An electrician takes this front cover off an outdoor terminal box 466 mm wide, and the utility seals it shut. From the middle of the box's front at its foot (z up), six 1/4-20 screws enter at x ±220, z 80, 640 and 1200; the box's front lips leave 422 mm between them; and a fixed bracket 43 mm wide and 1.5 mm thick, top at z 36.5, passes through the cover and carries it while the screws are out. A hood 471 mm wide inside hangs 3 mm before the box's front, from z 1369.5 down to z 1339, and must hold the cover's top but release it after a 2 degree tilt and a 40 mm drop; 3,000 are needed a year.

With the screws out, the cover should stay put until it is lifted away. Its top edge therefore goes up to z 1366, 27 mm above the lower edge of the hood's skirt, and the upper edge of a 48 x 4 mm slot rests on the bracket.

I punch it on a turret from 1.5 mm galvanised DX51D and bend three flanges. It is 470 mm wide, so the 16 mm side flanges lap the box with 0.5 mm to spare on each side and still pass inside the hood. The bottom flange stiffens the foot. It is 24 mm deep and 416 mm wide, which lets it swing out between the front lips with 3 mm at each end. Screw holes of 8.7 mm take up the tolerances of so long a sheet. Powder coat finishes it.

The model, in FreeCAD:

```python
"""Cover. Origin: middle of the face, at the box's foot. Its top goes under the hood, and its slot rests on the seal bracket."""

import FreeCAD as App
import Part
from FreeCAD import Vector

SHEET, BEND_R = 1.5, 1.5  # 16 gauge for the whole enclosure, and its inside bend radius
CLEAR_516 = 8.7
BODY_W = 466
SIDE = BODY_W / 2
FLOOR_Z = 38
COVER_W = BODY_W + 1 + 2 * SHEET
COVER_Z = 20
COVER_TOP = 1366
COVER_FLANGE, COVER_FOOT, COVER_SLOT = 16, (416, 24), (48, 4)  # side flanges, bottom flange, slot for the seal bracket
COVER_SCREWS = [(s * (SIDE - 13), z) for z in (80, 640, 1200) for s in (-1, 1)]
SEAL_Z = FLOOR_Z - SHEET  # its top, on which the cover rests

edge = SHEET + BEND_R
x = COVER_W / 2


def profile(points, bends):
    """Closed face through the points; bends maps the index of a bend's first point to the bend's centre."""
    edges = []
    for i, a in enumerate(points):
        b = points[(i + 1) % len(points)]
        if i in bends:
            c = bends[i]
            middle = c + ((a - c) + (b - c)).normalize() * (a - c).Length
            edges.append(Part.Arc(a, middle, b).toShape())
        else:
            edges.append(Part.LineSegment(a, b).toShape())
    return Part.Face(Part.Wire(edges))


# web and side flanges
z0 = COVER_Z + edge
left = Vector(-x + edge, -edge, z0)
right = Vector(x - edge, -edge, z0)
channel = profile(
    [
        Vector(-x, -COVER_FLANGE, z0),
        Vector(-x, -edge, z0),
        Vector(-x + edge, 0, z0),
        Vector(x - edge, 0, z0),
        Vector(x, -edge, z0),
        Vector(x, -COVER_FLANGE, z0),
        Vector(x - SHEET, -COVER_FLANGE, z0),
        Vector(x - SHEET, -edge, z0),
        Vector(x - edge, -SHEET, z0),
        Vector(-x + edge, -SHEET, z0),
        Vector(-x + SHEET, -edge, z0),
        Vector(-x + SHEET, -COVER_FLANGE, z0),
    ],
    {1: left, 3: right, 7: right, 9: left},
).extrude(Vector(0, 0, COVER_TOP - z0))

# bottom flange
x0 = -COVER_FOOT[0] / 2
foot = Vector(x0, -edge, COVER_Z + edge)
flange = profile(
    [
        Vector(x0, 0, COVER_Z + 2 * edge),
        Vector(x0, 0, COVER_Z + edge),
        Vector(x0, -edge, COVER_Z),
        Vector(x0, -COVER_FOOT[1], COVER_Z),
        Vector(x0, -COVER_FOOT[1], COVER_Z + SHEET),
        Vector(x0, -edge, COVER_Z + SHEET),
        Vector(x0, -SHEET, COVER_Z + edge),
        Vector(x0, -SHEET, COVER_Z + 2 * edge),
    ],
    {1: foot, 5: foot},
).extrude(Vector(COVER_FOOT[0], 0, 0))

screws = [Part.makeCylinder(CLEAR_516 / 2, SHEET, Vector(sx, 0, sz), Vector(0, -1, 0)) for sx, sz in COVER_SCREWS]

r = COVER_SLOT[1] / 2
end = COVER_SLOT[0] / 2 - r
low, mid, high = SEAL_Z - 2 * r, SEAL_Z - r, SEAL_Z
slot_wire = Part.Wire(
    [
        Part.LineSegment(Vector(-end, 0, low), Vector(end, 0, low)).toShape(),
        Part.Arc(Vector(end, 0, low), Vector(end + r, 0, mid), Vector(end, 0, high)).toShape(),
        Part.LineSegment(Vector(end, 0, high), Vector(-end, 0, high)).toShape(),
        Part.Arc(Vector(-end, 0, high), Vector(-end - r, 0, mid), Vector(-end, 0, low)).toShape(),
    ]
)
slot = Part.Face(slot_wire).extrude(Vector(0, -SHEET, 0))

result = channel.fuse(flange).removeSplitter().cut(screws + [slot])
Part.show(result)
```
